- Joins a push rod to the crank that moves a welding robot's forearm.
- Datum: the middle of the rod's eye, along the pin.
- The eye is 36 wide and holds two 17 × 35 × 10 ball bearings, flush with its faces, with a 16 mm spacer between their inner rings.
- A 2 mm spacer separates the eye from the crank's lever, which lies from 20 to 39 and has a reamed 17 mm hole, with a 25 mm spot face at 38.
- An M12 washer and stiff nut go on that spot face. There 32 mm is free beyond it; at the other end 24 mm is free beyond the eye while the robot moves. With the crank level, that end is open to the side, and the pin goes in from there.
- Load: 6.6 kN across the pin at the eye, reversing.
- The pin must not turn or work loose. Quantity: 1,000 a year.

The eye hangs beside the lever, so the pin bends. Taken at the lever's face, 20 mm from the middle of the eye, 6.6 kN gives 132 N m and 132,000 / (π × 17³/32) = 274 MPa. That calls for 42CrMo4, turned from bar already tempered to 30 HRC, so no heat treatment follows.

One 17 mm diameter serves the bearings and the lever, where it is a light press fit. A 22 mm head bears on the first inner ring. The 17 mm part stops 1 mm short of the spot face, so that the nut can clamp head, bearings, spacers and lever into one solid stack and doesn't bottom on the pin. The nut's face, about 17 mm across, lies over the 17 mm hole, and only the washer bridges it. At 35 kN, usual for an M12, a plain 2.5 mm washer would bear 35,000 / (π × 17 × 2.5) = 262 MPa in shear, dish into the hole and let the nut lose its grip. So a hardened washer 13 × 24 × 6 goes there instead: it bears 109 MPa, and is (6 / 2.5)³ = 14 times as stiff against dishing. With a nut 15 high the stack ends at 38 + 6 + 15 = 59, so the M12 end runs to 60, which takes 22 of the 32 mm that are free. Two flats, 19 across, on the head take a spanner while the M12 nut is tightened.

CAD program (FreeCAD, mm):

```python
"""Crank pin."""

import FreeCAD as App
import Part
from FreeCAD import Vector

LEAD_IN = 0.5
SNUG = 0.01

CRANK_OUT = 39
CRANK_NUT = CRANK_OUT - 1  # a stiff nut clamps the pin, the rod's bearings and their spacers to the lever
ROD_PIN_D = 17  # bore of a 6003 ball bearing
EYE_HALF = 18
CRANK_PIN_END = 60  # the nut stands on a hardened washer 13 x 24 x 6, which bridges the lever's hole


def make_crank_pin():
    head_r = 22 / 2
    seat_r = (ROD_PIN_D + SNUG) / 2
    thread_r = 12 / 2
    bottom = -EYE_HALF - 6
    shoulder = CRANK_NUT - 1

    # Half the section as (radius, z) points, its square outer corners chamfered
    points = [
        (0, bottom),
        (head_r - LEAD_IN, bottom),
        (head_r, bottom + LEAD_IN),
        (head_r, -EYE_HALF - LEAD_IN),
        (head_r - LEAD_IN, -EYE_HALF),
        (seat_r, -EYE_HALF),
        (seat_r, shoulder - LEAD_IN),
        (seat_r - LEAD_IN, shoulder),
        (thread_r, shoulder),
        (thread_r, CRANK_PIN_END - LEAD_IN),
        (thread_r - LEAD_IN, CRANK_PIN_END),
        (0, CRANK_PIN_END),
    ]
    outline = [Vector(r, 0, z) for r, z in points]
    section = Part.Face(Part.makePolygon(outline + outline[:1]))
    pin = section.revolve(Vector(0, 0, 0), Vector(0, 0, 1), 360)

    # Flats for a spanner, along x, from the free end of the head
    across = 19
    foot = -EYE_HALF - 2
    flats = [
        Part.makeBox(2 * across, across, foot - bottom, Vector(-across, y, bottom))
        for y in (across / 2, -1.5 * across)
    ]
    return pin.cut(flats)


result = make_crank_pin()
Part.show(result)
```
